A servo motor's shaft needs its first gear. The mating wheel, the shaft and the surrounding hood are fixed. Heights are measured down from the shaft's end; mm.

- Shaft: 1.5 diameter, plain, no flat
- Wheel: 48 teeth, module 0.3, 20°, profile shift −0.4, at a centre distance of 8.7; its 0.8 wide teeth lie 0.3 to 1.1 below the shaft's end
- Reduction: 4.8:1
- Hood: 4.4 bore round the shaft, roof 0.3 above the shaft's end
- Motor's centring boss: 2.3 below the shaft's end
- Torque 7.9 mN m at stall, up to 25,000 rpm, greased
- 30,000 a year

A reduction of 4.8 against 48 teeth means 10 teeth. At 20° so few teeth are undercut unless the profile is shifted by about 0.42; I use 0.4, which also balances the wheel's −0.4 and keeps the centres at 8.7 mm. The shift raises the root to 2.49 mm, leaving 0.5 mm of wall round the bore. The tips reach 3.84 mm and clear the hood by 0.28 mm.

The load is small: 7.9 mN m/1.5 mm = 5.3 N. Free-cutting brass carries it, machines quickly and runs well with grease, so the pinion is turned from bar and hobbed.

With no flat on the shaft, a press fit must drive it. The bore is 1.485 mm for 0.015 mm of grip, with chamfers at both mouths. A length of 2 mm gives the fit more hold than the 0.8 mm mesh needs, and stops 0.3 mm short of the motor's boss.

The part in CadQuery (millimetres):

```python
"""Motor pinion. z = 0 is its end toward the motor; its top, at z = 2, lies flush with the shaft's end."""

from math import acos, cos, pi, radians, sin, tan
import cadquery as cq


class Gear:
    def __init__(self, module, teeth, shift=0, backlash=0.015, pressure_angle=20):
        self.module = module
        self.teeth = teeth
        self.shift = shift
        self.backlash = backlash
        self.pressure_angle = pressure_angle

    @property
    def pitch_d(self):
        return self.module * self.teeth

    @property
    def tip_d(self):
        return self.pitch_d + 2 * self.module * (1 + self.shift)

    @property
    def root_d(self):
        return self.pitch_d - 2 * self.module * (1.25 - self.shift)


MOTOR_PINION = Gear(0.3, 10, 0.4, 0.02)


def involute(angle):
    return tan(angle) - angle


GEAR_CHAMFER = 0.1
PIN_GRIP = 0.015
MOTOR_SHAFT_D = 1.5
MOTOR_PINION_H, MOTOR_PINION_BORE = 2.0, MOTOR_SHAFT_D - PIN_GRIP


def polar(radius, angle):
    return radius * cos(angle), radius * sin(angle)


def turned(*profile):
    """A solid of revolution about Z from (diameter, z) corners."""
    return (
        cq.Workplane("XZ")
        .polyline([(d / 2, z) for d, z in profile])
        .close()
        .revolve(360, (0, 0, 0), (0, 1, 0))
    )


def tooth_gap(gear, height):
    """A cutter on +X for one gap of an involute gear; its root is round."""
    alpha = radians(gear.pressure_angle)
    base, root, outer = gear.pitch_d / 2 * cos(alpha), gear.root_d / 2, gear.tip_d / 2 + 0.02
    tooth = (gear.module * (pi / 2 + 2 * gear.shift * tan(alpha)) - gear.backlash) / gear.pitch_d

    def flank(radius, side):
        half_gap = pi / gear.teeth - tooth - involute(alpha) + involute(acos(min(base / radius, 1)))
        return polar(radius, side * half_gap)

    foot = root + gear.module / 4
    start = max(base, foot)
    radii = [start + (outer - start) * share for share in (0, 0.15, 0.4, 0.7, 1)]

    gap = cq.Workplane("XY").moveTo(*flank(foot, 1))
    if foot < base:
        gap = gap.lineTo(*flank(base, 1))
    gap = (
        gap.spline([flank(r, 1) for r in radii[1:]], includeCurrent=True)
        .lineTo(outer + gear.module, 0)
        .lineTo(*flank(outer, -1))
        .spline([flank(r, -1) for r in radii[-2::-1]], includeCurrent=True)
    )
    if foot < base:
        gap = gap.lineTo(*flank(foot, -1))
    return gap.threePointArc((root, 0), flank(foot, 1)).close().extrude(height)


def chamfered_bore(d, height):
    """The corners of a through bore, from the top down."""
    c = GEAR_CHAMFER
    return [(d + 2 * c, height), (d, height - c), (d, c), (d + 2 * c, 0)]


c, tip = GEAR_CHAMFER, MOTOR_PINION.tip_d
part = turned(
    (tip, 0),
    (tip, MOTOR_PINION_H - c),
    (tip - 2 * c, MOTOR_PINION_H),
    *chamfered_bore(MOTOR_PINION_BORE, MOTOR_PINION_H),
)

# The gear has a tooth on +X
gap = tooth_gap(MOTOR_PINION, MOTOR_PINION_H)
for i in range(MOTOR_PINION.teeth):
    part = part.cut(gap.rotate((0, 0, 0), (0, 0, 1), (i + 0.5) * 360 / MOTOR_PINION.teeth))

result = part
```
